- Side plate of a camera lift. It holds the lift's fixed pivot shaft and keeps it from turning.
- Datum: base plate's underside, x forward from the crawler's middle axle, z up.
- Shaft: centre x −150, z 36. Its end is 15 mm round with two level flats 9.96 mm apart, sharp-cornered and 7.4 mm long. An 18 mm washer covers the opening from outside.
- Torque: 13.5 N m, either way.
- Base plate: M3 screws at z 3, x −176, −154, −110, −45, 20, 85.
- Front block, x 148 to 174, z −48 to 22: M3 screws at (157, 3) and (160, −42). Behind it, below z 0, stands the crawler's body.
- Gas strut: M4 thread at (−123.5, 17.5), 90 N.
- Wet, gritty sewer. One per crawler, 300 a year.

Torque on two flats concentrates near their ends. The two forces act about 7.5 mm apart, so 13.5 N m makes 1.8 kN on each flat, some 45 MPa on average over half its length. Stainless 304 takes that and needs no paint in sewage.

The sheet is 7.94 mm thick, slightly more than the flats are long, so the washer can clamp the plate. The laser cuts the outline. The flatted opening is milled, because a loose fit would let the arm rock. Its corners run out in 1.7 mm radii past the shaft's sharp edges, and still lie under the 18 mm washer.

The plate is about 20 mm high along the base. It rises to z 49 round the shaft, which leaves 8 mm above the opening, and drops a leg in front to the block's lower screw.

The part in build123d (millimetres):

```python
"""Right rail. Its two flats take the lift's torque from the pivot shaft; they run out in round reliefs, past the shaft's sharp corners.
Drawn flat: y here is the brief's z, and z runs outward from the plate's inner face."""

from math import acos, asin, cos, pi, sin, tan
from build123d import *

PIVOT = (-150, 36)
TRAY_T = 6
RAIL_T = 7.94
BLOCK_FRONT, BLOCK_BOTTOM, BLOCK_TOP = 174, -48, 22
TRAY_SCREW_X, BLOCK_SCREWS = (-176, -154, -110, -45, 20, 85), ((157, 3), (160, -42))
STRUT_FOOT = (-123.5, 17.5)
SHAFT_FLATS = 10
Z = Vector(0, 0, 1)
CUT = Mode.SUBTRACT
RAIL_HOLES = [(x, TRAY_T / 2) for x in TRAY_SCREW_X] + list(BLOCK_SCREWS)


def joined(runs):
    """A face bounded by runs of one point (a corner), two (a line) or three (an arc), with lines between them."""
    edges = []
    for run, following in zip(runs, runs[1:] + runs[:1]):
        if len(run) > 1:
            edges.append((Edge.make_three_point_arc if len(run) == 3 else Edge.make_line)(*run))
        if (Vector(following[0]) - Vector(run[-1])).length > 1e-6:
            edges.append(Edge.make_line(run[-1], following[0]))
    face = Face(Wire(edges))
    return face if face.normal_at().Z > 0 else -face


def outline(*corners):
    """A face through corners (u, v) or (u, v, r): r rounds the corner, a negative r chamfers it."""
    points, runs = [Vector(corner[:2]) for corner in corners], []
    for k, (point, corner) in enumerate(zip(points, corners)):
        r = corner[2] if len(corner) > 2 else 0
        back, ahead = (points[k - 1] - point).normalized(), (points[(k + 1) % len(points)] - point).normalized()
        if r > 0:
            half = acos(back.dot(ahead)) / 2
            runs.append([point + back * (r / tan(half)), point + (back + ahead).normalized() * (r / sin(half) - r), point + ahead * (r / tan(half))])
        else:
            runs.append([point - back * r, point - ahead * r] if r else [point])
    return joined(runs)


def rect(u0, u1, v0, v1, r=0, grow=0):
    u0, u1, v0, v1, r = u0 - grow, u1 + grow, v0 - grow, v1 + grow, r + grow
    return outline((u0, v0, r), (u1, v0, r), (u1, v1, r), (u0, v1, r))


def polar(r, angle, u=0, v=0):
    return (u + r * cos(angle), v + r * sin(angle))


def two_flats(d, across):
    """A round with two flats."""
    end = asin(across / d)
    return joined([[polar(d / 2, middle + k * end) for k in (-1, 0, 1)] for middle in (0, pi)])


def along_z(face, z0, z1, mode=Mode.ADD):
    """Extrudes a face drawn in (x, y)."""
    return extrude(Plane.XY.offset(z0) * face, z1 - z0, dir=Z, mode=mode)


def turned(*corners, mode=Mode.ADD):
    """Revolves a profile of (radius, z) corners about z."""
    return revolve(Plane.XZ * outline(*corners), Axis.Z, mode=mode)


def holes(places, *steps, below=0):
    """Stepped holes that start below each place. A step is (diameter, depth) or (diameter, depth, chamfer at its mouth)."""
    corners, top = [(0, -below)], -below
    for d, depth, *lead_in in steps:
        corners += [(d / 2 + lead_in[0], top), (d / 2, top - lead_in[0])] if lead_in else [(d / 2, top)]
        top = -below - depth
        corners.append((d / 2, top))
    cutter = turned(*corners, (0, top), mode=Mode.PRIVATE)
    with Locations(places):
        add(cutter, mode=CUT)


def rail_face():
    return outline((-186, 0, 3), (152, 0, 3.5), (152, BLOCK_BOTTOM, 3), (BLOCK_FRONT, BLOCK_BOTTOM, 8), (BLOCK_FRONT, BLOCK_TOP, 3), (108, BLOCK_TOP, 20),
                   (88, 20, 20), (-62, 20, 60), (-132, 36, 8), (-141, 49, 12), (-160, 49, 12), (-166, 28, 4), (-178, 25, 5))


def rail_plate():
    along_z(rail_face(), 0, RAIL_T)
    holes([Pos(*hole, RAIL_T) for hole in RAIL_HOLES], (3.4, RAIL_T))
    holes(Pos(*STRUT_FOOT, RAIL_T), (4, RAIL_T))


with BuildPart() as rail:
    rail_plate()
    along_z(Pos(PIVOT) * two_flats(15.1, SHAFT_FLATS), 0, RAIL_T, CUT)
    along_z(Pos(PIVOT) * rect(-7.3, 7.3, -SHAFT_FLATS / 2, SHAFT_FLATS / 2, 1.7), 0, RAIL_T, CUT)

result = rail.part
```
